An M12 bolt holds a barrow's wheel between two 4 mm steel brackets, and tightening it must not pinch the hub. The brackets' inner faces are to end up 152 mm apart; they are welded 0.6 mm wider and can be drawn in. Between them the wheel turns on two plastic bushes with a 20.3 mm bore, which want 0.3 mm of play. Each bush presses with about 480 N, centred 28 mm from the middle. The bolt is tightened to 25 N m, a clamping force of about 10 kN. Grease, water and grit are present. The yearly need is 100,000.

A steel tube between the brackets takes the clamping force and gives the bushes a still surface to run on. It is S355, 20 mm across with a 3.5 mm wall, so the bolt passes through a 13 mm bore.

Each bush acts 48 mm from the bracket: 480 N x 48 mm = 23 N m, or 36 MPa in the tube. The bolt alone would see about 136 MPa. Clamping adds 10 kN over 181 mm2, some 55 MPa, so the tube stays far from yield.

It is sawn square to 152 mm, since its ends set the distance between the brackets. Bright drawn tube is smooth enough for the bushes as bought. After deburring it is zinc plated against the wet.

The part in CadQuery (millimetres):

```python
"""Axle sleeve."""

import cadquery as cq

BRACKET_GAP = 152  # the brackets are welded 0.6 wider apart, and the bolt draws them in onto the sleeve
SLEEVE_D, SLEEVE_WALL = 20, 3.5
diameter = SLEEVE_D
wall = SLEEVE_WALL
length = BRACKET_GAP

result = (
    cq.Workplane("XY")
    .circle(diameter / 2)
    .circle(diameter / 2 - wall)
    .extrude(length)
)
```
